This is the near side plate of a model arm's boom, between shoulder and elbow. A matching far plate shares the load.

Datum: the shoulder bolt, x toward the elbow, y toward the underside.
- Shoulder: M4 bolt at (0, 0), with a 12 mm nylon washer.
- Elbow: M4 bolt at (141, 0), with a 12 mm nylon shim.
- Lining plate: lies against the inner face, keyed by an M3 screw at (60, 4.5).
- Two 3 mm cross pins sit loose in the lining at (33, 3.5) and (−10.6, −7.5). Your plate must keep them from sliding out.
- A hose clip's foot, 8 by 3.6 mm, sits in the lining at (31, −3). Keep that in too.

When a child presses the claw on the table, the pair carries up to 700 N mm of bending at the shoulder, less toward the elbow. Low weight matters, because the arm can tip. 5,000 a year, for indoor use.

Strength doesn't set this outline. Take the full 700 N mm at the elbow end, where it is in fact lower: half of it on a 17 mm wide section with a 4.3 mm hole, 4 mm thick, gives about 2 N/mm². So 4 mm birch plywood is ample and light, and a laser cuts outline and holes together.

What the plate must cover sets the shape. The shoulder end has a 15 mm radius, which reaches 0.5 mm past the outer side of the pin at (−10.6, −7.5). There are no holes at the pins or the clip's foot: the blank wood shuts them in. The lower edge stays full to x 53, then tapers past the M3 screw to an 8.5 mm radius at the elbow, which backs the whole 12 mm shim.

The upper edge is hollowed to 9 mm above the centre line, still 4 mm beyond the clip's foot. The bolt holes are 4.3 mm and the screw hole is 3.3 mm.

The part in CadQuery (millimetres):

```python
"""Boom plate."""

import math
import cadquery as cq


def polar(radius, angle):
    return cq.Vector(radius * math.cos(math.radians(angle)), radius * math.sin(math.radians(angle)))


def heading(way):
    return math.degrees(math.atan2(way.y, way.x))


THIN = 4
HOLE = {2: 2.9, 2.5: 2.9, 3: 3.3, 4: 4.3, 5: 5.3}  # the beam cuts clean holes down to 0.7 of the thickness
BOOM_L = 141
BOOM_R, BOOM_TIP_R = 15, 8.5
BOOM_SCREW = (60, 4.5)
ELBOW_STOP_R = 10


def around(*bosses):
    """The outline that runs counter-clockwise round bosses (centre, radius); a negative radius is a hollow."""
    sides = []
    for (a, ra), (b, rb) in zip(bosses, bosses[1:] + bosses[:1]):
        a, b = cq.Vector(a), cq.Vector(b)
        out = polar(1, heading(b - a) - math.degrees(math.acos((ra - rb) / (b - a).Length)))
        sides.append((a + out * ra, b + out * rb))
    start = sides[0][0]
    outline = cq.Workplane("XY").moveTo(start.x, start.y)
    for (_, b), (c, _) in zip(sides, sides[1:] + sides[:1]):
        outline = outline.lineTo(b.x, b.y)
        if (c - b).Length > 1e-6:
            outline = outline.tangentArcPoint((c.x, c.y), relative=False)
    return outline.close()


def holes(plate, diameter, *centres):
    return plate.faces(">Z").workplane(origin=(0, 0, 0)).pushPoints(centres).hole(diameter)


stop = False

part = around(
    ((0, 0), BOOM_R), ((34, -69), -60), ((BOOM_L, 0.5), BOOM_TIP_R), ((52, 1.5), 15)
).extrude(THIN)
part = holes(part, HOLE[4], (0, 0), (BOOM_L, 0))
part = holes(part, HOLE[3], BOOM_SCREW)
if stop:
    part = holes(part, HOLE[3], (BOOM_L - ELBOW_STOP_R, 0))

result = part
```
